This part holds down the slide of a robot's waist stop. The slide runs in a straight track on the cast base. Datum is the track's top face; u is the distance outward from the waist axis, v runs along the track from the point nearest that axis.

- Slide: body out to u = 165, then a lip to u = 174 whose top lies 0.3 mm below the datum. Side play is 0.3 mm each way.
- Casting: begins at u = 174.3, can be built out to 202, and is not yet drilled.
- Above: a steel dog on the turning shoulder passes 12 mm over the datum, out to 172 mm from the axis.

In a crash the dog pushes the slide high up while a 36 kN damper holds it low down, 43.5 mm below. The slide, 101 mm long, tips and lifts its trailing end, which then lies between v = −19 and 36. We make 400 robots a year.

Tipping lifts the lip with about 36 kN × 43.5 / 101 = 16 kN, so this is a thick steel strip, not a cover. It is C45, laser-cut and zinc-plated.

The dog passes 12 mm up. A 10 mm plate leaves 2 mm under it and is about the thickest that fits. Screw heads wouldn't pass under the dog, so they sit at u = 185, where a 16 mm head starts at 177, 5 mm outside the dog's sweep.

The inner edge lies at u = 165.5 when the screws are central in their 11 mm holes. It then covers 8.5 mm of the lip and stays 0.2 mm off the slide's body when all side play is taken up. But the holes let the plate shift 0.5 mm, and inward that is enough to rub on the slide. So the plate is pushed outward against its screws before they are tightened, which leaves 8 mm over the lip and 0.7 mm to the body.

Along the track the plate runs from v = −58 to 70, well past both places where the trailing end lifts. Five M10 screws stand 24 mm apart, so there is always one close to the lifted end. Whether a full crash bends the plate is to be tested.

The part in FreeCAD (millimetres):

```python
"""Waist stop plate."""

import math
import FreeCAD as App
import Part
from FreeCAD import Vector

CLEAR = {3: 3.4, 4: 4.5, 5: 5.5, 6: 6.6, 8: 9, 10: 11, 12: 13.5}
WAIST_STOP_THICK = 10
SLIDE_OUTER = 165
WAIST_STOP_SCREWS = [(185, v) for v in (-42, -18, 6, 30, 54)]
WAIST_STOP_PLATE = [(SLIDE_OUTER + 3.5, -55, 3), (*WAIST_STOP_SCREWS[0], 13), (*WAIST_STOP_SCREWS[-1], 13), (SLIDE_OUTER + 3.5, 67, 3)]  # holds the slide's lip down


def outline(circles):
    """The sketch inside a band laid anticlockwise round circles (u, v, radius)."""
    rounds = [(Vector(u, v, 0), r) for u, v, r in circles]
    normals = [math.atan2((b - a).y, (b - a).x) - math.acos((ra - rb) / (b - a).Length) for (a, ra), (b, rb) in zip(rounds, rounds[1:] + rounds[:1])]

    def on(k, turn):
        middle, r = rounds[k % len(rounds)]
        return middle + Vector(r * math.cos(turn), r * math.sin(turn), 0)

    edges = []
    for k, leaves in enumerate(normals):
        meets = normals[k - 1]
        edges.append(Part.Arc(on(k, meets), on(k, meets + (leaves - meets) % math.tau / 2), on(k, leaves)).toShape())
        edges.append(Part.LineSegment(on(k, leaves), on(k + 1, leaves)).toShape())
    return Part.Face(Part.Wire(edges))


plate = outline(WAIST_STOP_PLATE).extrude(Vector(0, 0, WAIST_STOP_THICK))
for u, v in WAIST_STOP_SCREWS:
    plate = plate.cut(Part.makeCylinder(CLEAR[10] / 2, WAIST_STOP_THICK + 2, Vector(u, v, -1)))

result = plate
Part.show(result)
```
